- Link between the swivel and the elbow of an underwater arm.
- Datum: centre of the swivel's output face; x along the arm, y along the elbow's axis.
- Swivel hub: 42 across, with a face seal 35 in bore. Four countersunk M5 sealing screws, with O-rings under their heads, on a 27 circle at 45°; two 5 mm dowels on the same circle, along y, stand out 4.5. No water may reach them.
- Elbow joint: 76 across, 98 long, axis at x 194, rear face at y −49. Four M4 threads at 45° and two 4 mm dowels on a 67 circle; both dowels lie on the +z side, 22.5° from the x axis.
- The next link turns ±90° about the elbow. At either end it reaches back to x 150, in front of y −38; keep clear of it.
- Load: 64 N m bending at the swivel, in any direction. The shoulder gives it at its peak of 80 N m, with the hand held fast 770 from the shoulder's axis and 614 from the swivel's face.
- Sea water; 24 a year.

The swivel pushes on the arm's centre line, but the elbow must be held from its rear, 49 to one side. The link is therefore an end flange with a channel set off to that side, milled in one piece from 6061. A bolted bracket would add a joint at the worst-loaded corner.

The flange is 10 thick and 44 high, so it covers the hub and its seal. It stands clear of the channel, which lets a key reach the four M5 screws straight. The dowel holes are blind, 6 deep, to keep water out. The screw holes go through inside the face seal, so there the O-rings under the heads must do it. Bent across, the flange sees 64,000 / (44 × 10² / 6) = 87 MPa beside the hub; 6061-T6 yields at about 240.

The channel has a 10 mm back and 5 mm walls, 24 deep. Its walls stop 48 before the elbow's axis, 10 clear of the joint's housing. Only the back goes on, as a 78 disc under the joint, with sunk M4 heads outside. At the joint's own 76, the two countersinks at the far end would break the disc's rim by 0.2; at 78 they leave 0.8 of it.

The model, in build123d:

```python
"""Upper arm."""

import functools
import math
from collections import namedtuple
from build123d import *

Module = namedtuple("Module", "d length gear_d ring_l ring_pcd ring_screws ring_screw_l output_d hub_z hub_d hub_pcd hub_screw face_seal ratio rated peak")
JOINT = Module(d=76, length=98, gear_d=62, ring_l=24, ring_pcd=56, ring_screws=10, ring_screw_l=30,
               output_d=44, hub_z=87.5, hub_d=42, hub_pcd=27, hub_screw=5, face_seal=35, ratio=100, rated=27, peak=37)
JOINT_D = JOINT.d
JOINT_L = JOINT.length
JOINT_PCD = 67
LEG = 10
BRACKET_X = 48
UPPER_ARM = 350
JAW_L = 140
ROLL_X = BRACKET_X + LEG
LINK_X = ROLL_X + JOINT_L
X, Y, Z = Vector(1, 0, 0), Vector(0, 1, 0), Vector(0, 0, 1)
CLEARANCE = {3: 3.4, 4: 4.5, 5: 5.5, 6: 6.6, 8: 9, 10: 11}


def sin(degrees):
    return math.sin(math.radians(degrees))


def cos(degrees):
    return math.cos(math.radians(degrees))


def circle_of(d, count=4, start=45, z=0):
    """Points of a bolt circle."""
    return [Vector(d / 2 * cos(a), d / 2 * sin(a), z) for a in (start + 360 * k / count for k in range(count))]


def facing(at, z, x=None):
    return Plane(at, x_dir=x, z_dir=z).location


def point(frame, at):
    return (frame * Pos(Vector(at))).position


def way(frame, direction):
    return point(frame, direction) - frame.position


Bore = namedtuple("Bore", "at along d depth tap thread sink ream", defaults=(0, 0, 0, 0))


def sunk(at, along, m, through, below=0.2):
    """Clearance hole whose ISO 10642 head lies a little below the face."""
    return Bore(Vector(at), Vector(along), CLEARANCE[m], through + 1, sink=round(2.24 * m + 2 * below, 2))


def reamed(at, along, d, through):
    return Bore(Vector(at), Vector(along), round(d - 0.2, 1), through + 3, ream=d)


def dowelled(at, along, d, depth):
    return Bore(Vector(at), Vector(along), round(d - 0.2, 1), depth, ream=d)


@functools.cache
def cutter(d, depth, tap, thread, sink, ream):
    r = (ream or d) / 2
    if sink:
        mouth = [(sink / 2 + 1, 1), (r, r - sink / 2)]
    else:
        mouth = [(tap / 2, 1), (tap / 2, -thread), (r, -thread)] if tap else [(r, 1)]
    corners = [(0, 1), *mouth, (r, -depth), (0, -depth - 0.6 * r)]
    return Solid.revolve(Face(Wire.make_polygon([(r, 0, z) for r, z in corners])), 360, Axis.Z)


def drill(holes):
    add([facing(h.at, -h.along) * cutter(*h[2:]) for h in holes], mode=Mode.SUBTRACT)


def radial(angle):
    return Vector(cos(angle), sin(angle))


def moved(frame, holes):
    return [h._replace(at=point(frame, h.at), along=way(frame, h.along)) for h in holes]


def mirrored(top):
    """Corners of a side view that is the same above and below the axis."""
    return [(x, -z) for x, z in top] + top[::-1]


JOINT_R = JOINT_D / 2
REAR_DOWEL_D = 4
HUB_DOWEL_D = 5
DOWEL_PLAY = 0.03  # the dowels are pressed into the joints; their holes in this link are reamed so much over, and it slides on
REAR_DOWELS = [radial(a) * (JOINT_PCD / 2) for a in (22.5, 157.5)]


def hub_dowel_spots(size, z):
    return circle_of(size.hub_pcd, 2, 0, z)


def rear_screws(frame, thick):
    """Holes through the piece that a module stands on."""
    return moved(frame, [sunk(p, Z, 4, thick) for p in circle_of(JOINT_PCD, z=-thick)])


def hub_screws(frame, thick=LEG, hole=sunk, size=JOINT):
    """Holes through the piece that a module turns."""
    return moved(frame, [hole(p, -Z, size.hub_screw, thick) for p in circle_of(size.hub_pcd, z=size.length + thick)])


def rear_dowels(frame, thick):
    return moved(frame, [reamed(p, -Z, REAR_DOWEL_D + DOWEL_PLAY, thick) for p in REAR_DOWELS])


def hub_dowels(frame, size=JOINT):
    """Blind, so that no water follows them."""
    return moved(frame, [dowelled(p, Z, HUB_DOWEL_D + DOWEL_PLAY, 6) for p in hub_dowel_spots(size, size.length)])


def pitch_module(x=0):
    return facing((x, -JOINT_L / 2, 0), Y, -X)


def roll_module(x):
    return facing((x, 0, 0), X, Y)


INSIDE, OUTSIDE = JOINT_L / 2, JOINT_L / 2 + LEG
LINK_H = 22
FLANGE_Y = -25
LINK_WEB = 5
DISC_R = JOINT_R + 1  # the M4 countersinks reach a radius of 38.2
CRANK_X, CRANK_T, FINGER_Y, SHEAR_GAP = 48, 22, 12, 0.2
LINK_HUB_SCREWS = hub_screws(roll_module(-JOINT_L))
UPPER_L = UPPER_ARM - LINK_X


def side_plane(y):
    """Sketches in the side view, whose normal is -y."""
    return Plane.XZ.offset(-y)


def cut_away(x0, x1, y0, y1):
    with Locations((x0, y0, 0)):
        Box(x1 - x0, y1 - y0, 200, align=(Align.MIN, Align.MIN, Align.CENTER), mode=Mode.SUBTRACT)


def finger(x, side):
    """Side view of a jaw from its pivot at x, above (1) or below (-1) the bite."""
    with BuildSketch() as jaw:
        Polygon(*[(x + u, side * v) for u, v in ((0, 0.2), (JAW_L, 0.2), (JAW_L, 9), (CRANK_X + CRANK_T, 30), (0, LINK_H if side < 0 else JOINT_R))][::side], align=None)
        with Locations((x + JAW_L - 20, -side * 7)):
            Circle(10.5, mode=Mode.SUBTRACT)
    return jaw.sketch


def link_outline(length, jaw):
    lean = math.degrees(math.atan2(DISC_R - LINK_H, length - LEG))
    with BuildSketch() as link:
        Polygon(*mirrored([(0, LINK_H), (LEG, LINK_H), (length - DISC_R * sin(lean), DISC_R * cos(lean))]), align=None)
        with Locations((length, 0)):
            Circle(DISC_R)
        if jaw:
            add(finger(length, 1))
            fillet(link.vertices().sort_by_distance((length + JOINT_R, 0, 0))[0], 9.6)
    return link.sketch


def link_pocket(length):
    with BuildSketch() as pocket:
        Polygon(*mirrored([(LEG, LINK_H - LINK_WEB), (length - CRANK_X, LINK_H - LINK_WEB + (DISC_R - LINK_H) * (length - CRANK_X - LEG) / (length - LEG)), (length - CRANK_X + 1, 50), (length + CRANK_X, 50)]), align=None)
        fillet(pocket.vertices().group_by(Axis.X)[0], 9.6)
    return pocket.sketch


def link_holes(length):
    return LINK_HUB_SCREWS + hub_dowels(roll_module(-JOINT_L)) + rear_screws(pitch_module(length), LEG) + rear_dowels(pitch_module(length), LEG)


length = UPPER_L
jaw = False

with BuildPart() as piece:
    extrude(side_plane(LINK_H) * link_outline(length, jaw), LINK_H + OUTSIDE, dir=-Y)
    cut_away(LEG, length + CRANK_X, FLANGE_Y, 50)
    extrude(side_plane(FLANGE_Y) * link_pocket(length), INSIDE + FLANGE_Y, dir=-Y, mode=Mode.SUBTRACT)
    if jaw:
        cut_away(length + CRANK_X, length + 2 * JAW_L, FINGER_Y, 50)
        cut_away(length + CRANK_X + CRANK_T, length + 2 * JAW_L, -OUTSIDE - 1, SHEAR_GAP - FINGER_Y)
    drill(link_holes(length))

result = piece.part
```
